To keep a tilting bridge's gear on one flank, a spring pushes up on a lever on the bridge's 12 mm shaft: this part is that lever. From the outer face of the shaft's bearing (inner ring 15.8 mm across), a fixed lip of 20.5 mm bore reaches 1.5 mm outward, a circlip sits at 11 mm, and the 6.5 mm spring stands at 6.5 mm, 13 mm behind the shaft's axis. The shaft has a 4 x 4 x 8 key that points straight back when the bridge is upright; the bridge tilts 15° each way, the spring gives 16 to 48 N and should meet the lever squarely at 8° forward, and the room round the axis is 13 mm in front, 19 behind, 13 below and 11 above. Ten a year.

At most 48 N on a 13 mm lever is about 0.6 N m, so 6061 is ample. I mill the arm from one piece, broach its keyway and leave it bare, since it works inside a housing.

The hub is 18 mm across and 11 mm long, and fills the space between bearing and circlip. Its first 2 mm are plain, so they pass through the 20.5 mm lip and hold the arm 0.5 mm clear of it. A face 18 mm across on the bearing would stand 1.1 mm over the 15.8 mm inner ring all round, close before the fixed shield, and might rub on it. So the first 0.5 mm of the hub is only 15 mm across, and ends 0.4 mm inside the ring's edge; the keyway opens through this step, which carries no torque.

The arm is 5 mm high, 9 mm wide and reaches 17.5 mm. Where it leaves the hub the spring bends it with 48 x 4 = 192 N mm, about 5 MPa. A 7 mm seat, 1 mm deep, keeps the spring's end in place.

The keyway is turned 8° from the arm's underside, which makes the underside level at 8° of forward tilt. It lies at the arm's root, where there is metal behind it for 9 of its 11 mm. In the plain first 2 mm only about 1 mm is left, and none in the 15 mm step; elsewhere round the hub the keyway would leave about 1 mm all along.

The model, in build123d:

```python
"""Preload arm. The spring presses its underside, and keeps the worm wheel on one flank.

The origin is on the shaft's axis, at the bearing's outer face. z runs outward along the shaft,
x back along the arm and y down, so UP below means outward, and REAR means down.
"""

import math
from build123d import *

UP = (0, 0, 1)
REAR = (0, 1, 0)
STANDING = (Align.CENTER, Align.CENTER, Align.MIN)
LEAD = 0.5  # chamfer on bores and shaft ends
TILT = 8
SHAFT_D = 12
SUPPORT_T = 25
SHAFT_BEARING = (12, 24, 6, 15.8)  # 6901: bore, outside, width, inner ring
HUB_L, HUB_D, HUB_STEP = 11, 18, 2  # the hub's length and diameter, and its plain part before the arm
HUB_FACE_D, HUB_FACE = 15, 0.5  # the step at the hub's end, which bears on the inner ring alone
KEY_W = 4
KEY_HUB = 1.8
ARM_R, ARM_REACH, ARM_HEIGHT, ARM_SEAT, ARM_SEAT_D = 13, 17.5, 5, 1, 7
ARM_CLOCK = TILT  # the arm's keyway is turned so far from its underside


def at(point, way=UP, across=None):
    """A place whose z axis points along way."""
    return Plane(point, x_dir=across, z_dir=way).location


def mouths(way, *points):
    """Places on a face that looks along way."""
    return Locations(*[at(point, way) for point in points])


def turned(*outline, mode=Mode.ADD):
    """A body of revolution about z, from its outline of (diameter, z)."""
    section = Face(Wire.make_polygon([(d / 2, 0, z) for d, z in outline]))
    add(Solid.revolve(section, 360, Axis.Z), mode=mode)


def bore(*steps, lead=0, point=False):
    """A hole down from its mouth, in steps of (diameter, depth), with a lead-in and a drill's point if wanted."""
    outline, top = [(0, 0)] + [(steps[0][0] + 2 * lead, 0)] * bool(lead), lead
    for d, depth in steps:
        outline += [(d, -top), (d, -depth)]
        top = depth
    tip = steps[-1][0] / 2 / math.tan(math.radians(59)) * point
    turned(*outline, (0, -top - tip), mode=Mode.SUBTRACT)


def block(xs, ys, zs, mode=Mode.ADD):
    """A box between these faces."""
    with Locations(tuple(sum(pair) / 2 for pair in (xs, ys, zs))):
        Box(*(abs(b - a) for a, b in (xs, ys, zs)), mode=mode)


def both(size):
    return -size / 2, size / 2


def keyway(angle=0):
    """DIN 6885 keyway through a hub on the cross shaft, toward +x."""
    with Locations(Rot(0, 0, angle)):
        block((0, SHAFT_D / 2 + KEY_HUB), both(KEY_W), (0, HUB_L), Mode.SUBTRACT)


with BuildPart() as arm:
    with BuildSketch(Plane.XY.offset(HUB_STEP)) as outline:
        Circle(HUB_D / 2)
        Rectangle(ARM_REACH, ARM_HEIGHT, align=(Align.MIN, Align.MAX))
        fillet([v for v in outline.vertices() if abs(v.Y + ARM_HEIGHT) < 0.01 or abs(v.X - HUB_D / 2) < 0.01], 3)
    extrude(amount=HUB_L - HUB_STEP)
    with Locations((0, 0, HUB_FACE)):
        Cylinder(HUB_D / 2, HUB_STEP - HUB_FACE, align=STANDING)
    Cylinder(HUB_FACE_D / 2, HUB_FACE, align=STANDING)  # keeps the hub off the bearing's shield
    with mouths(UP, (0, 0, HUB_L)):
        bore((SHAFT_D, HUB_L), lead=LEAD)
    keyway(-ARM_CLOCK)
    with mouths(REAR, (ARM_R, ARM_HEIGHT, SUPPORT_T / 2 - SHAFT_BEARING[2])):
        bore((ARM_SEAT_D, ARM_HEIGHT + ARM_SEAT))

result = arm.part
```
